- Joins the two wires of one spring terminal, one entering from each end.
- Datum: the middle of the terminal's pocket. The pocket is 6.3 mm wide. Two posts carry the bar, 4.8 to 6 mm from the middle.
- At each end, 12.3 to 13.1 mm out, a notch 1.6 mm high holds the bar's tip.
- A cage spring sits on top at each end. Its leg comes down 11.4 to 12 mm from the middle, and the bar must pass through a window in it, 3.4 mm wide.
- The spring pulls the wire up against the bar's underside with up to 37 N.
- Current up to 1.8 A.
- The contact must stay sound for years without attention.
- 16,000 a year.

Current hardly matters here: 1.8 A through the narrowest section, 3.6 mm², is 0.5 A/mm². The spring's grip and the pocket set the shape.

The bar is blanked from hard copper strip 1.2 mm thick, which enters the 1.6 mm notches with 0.4 to spare. The body is 5.9 wide, 0.2 clear of each wall, and 18.8 long. It rests on both posts and stops 2 mm short of the springs' legs.

From there a tongue 3 mm wide goes on through each spring's window, with 0.2 play a side. Overall the bar is 25.8 long, so its tips lie in the notches.

The wire presses about 2.3 mm from the tongue's root: 37 x 2.3 / (3 x 1.2² / 6) = 118 MPa, which hard copper bears.

The outline's corners have a 0.5 mm radius. Tumbling removes the burr, and tin keeps the contact face from oxidising.

The model, in CadQuery:

```python
"""Narrow current bar.

x runs from the outer face of the housing's closed wall, and z from the shelf the housing stands on.
The middle of the pocket lies at x = 4.35, y = 0, and the bar's underside at z = 10.
"""

import cadquery as cq

NARROW = 7.5
WIDE = 12
WALL, PLAY = 1.2, 0.2
PORTS = {NARROW: (4.35,), WIDE: (3.95, 9.25)}  # wire entries along the block
BAR_Z, BAR_T, BAR_L, BAR_BODY_L, BAR_R, TONGUE_W = 10, 1.2, 25.8, 18.8, 0.5, 3
width = NARROW

tongues = (
    cq.Workplane("XY", origin=(0, 0, BAR_Z))
    .pushPoints([(x, 0) for x in PORTS[width]])
    .rect(TONGUE_W, BAR_L)
    .extrude(BAR_T)
)

bar = (
    cq.Workplane("XY", origin=(0, 0, BAR_Z))
    .center((width + WALL) / 2, 0)
    .rect(width - WALL - 2 * PLAY, BAR_BODY_L)
    .extrude(BAR_T)
    .union(tongues)
    .edges("|Z")
    .fillet(BAR_R)
)

result = bar
```
